Design the piece that closes the back of a chaff cutter's housing below the inlet and carries the crop from the chute to the feed rollers.

Datum: the knife-drum axis at mid-width; y rearward, z up.
- Side plates: inner faces 223.9 mm apart, welded mild steel.
- Lower feed roller: axis at y 148.9, z −18.3; it sweeps 70.1 mm diameter.
- Chute floor: its front edge arrives at y 275, z −3.
- Rear legs: they lie against the wall's inner face, which leans 5° forward going up. Their M8 bolts pass the outer face at x ±84, y 284.9, z −99.9.
- A cable clip's M6 screw: x 50, y 283.5, z −83.9.

Each leg pushes with up to 450 N. Wet crop slides over the piece all day. We build 2,000 a year.

Wall and feed table can be one folded sheet, which saves a weld across the crop's path. I use 3.04 mm mild steel S235, laser-cut, bent once and MIG-welded between the side plates, then powder-coated.

The wall follows the legs' 5° lean, so the bend is 85° rather than a right angle, with a 3 mm inside radius. The table's top is at z −4, just under the chute floor's front edge, so stalks step down and don't catch.

The table runs forward to 36 mm behind the roller's axis. Its edge then clears the sweeping slats by 2.6 mm: close enough to carry short straw across, without touching. Both ends of the table are welded to the side plates, so it isn't a free cantilever.

Two 9 mm holes take the leg bolts and one 6.6 mm hole the clip screw.

The model, in CadQuery:

```python
"""Rear wall. Its top is folded forward as the feed table."""

import cadquery as cq
from math import cos, radians, sin, sqrt, tan


def polar(length, angle, start=(0, 0)):
    return start[0] + length * cos(radians(angle)), start[1] + length * sin(radians(angle))


PLATE = 3.04
M6_HOLE = 6.6
M8_HOLE = 9
AXIS_Z = 658
HALF = 115
INSIDE = HALF - PLATE
TABLE = -4
CABLE_CLIP = (50, 40)
MODULE = 2.5
SHORT = (24, 96)
LOWER_ANGLE = -7
LOWER = polar(MODULE * sum(SHORT) / 2, LOWER_ANGLE)
LEG_BOLT = (26, 24)
SPLAY = 6
AXLE_DROP, AXLE_IN = 496, 20
REAR_RAKE = 5
REAR_Y = 284
WHEEL_D = 84
WHEEL_W = 28
WHEEL_EDGE = 1.5
WHEEL_X = 21.7


def leg_plane(y, rake, way):
    """The outer face of a pair of legs, with its origin under the housing and its z pointing inward."""
    tilt, camber = radians(rake), sin(radians(SPLAY)) * cos(radians(rake))
    tread = (WHEEL_D / 2 - WHEEL_EDGE) * sqrt(1 - camber**2) + (WHEEL_W / 2 - WHEEL_EDGE) * camber + WHEEL_EDGE
    z = (AXLE_DROP * cos(radians(SPLAY)) - WHEEL_X * sin(radians(SPLAY))) * cos(tilt) + AXLE_IN * sin(tilt) + tread
    return cq.Plane(origin=(0, y, z - AXIS_Z), xDir=(-way, 0, 0), normal=(0, way * cos(tilt), -sin(tilt)))


REAR = leg_plane(REAR_Y, REAR_RAKE, -1)
WALL_FOOT = 3
WALL_BOLTS = [(side * (INSIDE - LEG_BOLT[0] - 2), LEG_BOLT[1]) for side in (-1, 1)]


def wall_line(depth, top):
    """(y, z) of the foot and the top corner of the wall's face at a depth from the leg plane."""
    foot = REAR.toWorldCoords((0, WALL_FOOT, depth))
    return (foot.y, foot.z), (foot.y - (top - foot.z) * tan(radians(REAR_RAKE)), top)


foot, corner = wall_line(-PLATE, TABLE)
inner_foot, inner_corner = wall_line(0, TABLE - PLATE)
front = LOWER[0] + 36

result = (
    cq.Workplane("YZ")
    .polyline([foot, corner, (front, TABLE), (front, TABLE - PLATE), inner_corner, inner_foot])
    .close()
    .extrude(INSIDE, both=True)
    # inside radius PLATE at the bend
    .edges("|X")
    .edges(cq.selectors.NearestToPointSelector((0, *corner)))
    .fillet(2 * PLATE)
    .edges("|X")
    .edges(cq.selectors.NearestToPointSelector((0, *inner_corner)))
    .fillet(PLATE)
    .copyWorkplane(cq.Workplane(REAR))
    .pushPoints(WALL_BOLTS)
    .hole(M8_HOLE, 2 * PLATE)
    .copyWorkplane(cq.Workplane(REAR))
    .pushPoints([CABLE_CLIP])
    .hole(M6_HOLE, 2 * PLATE)
)
```
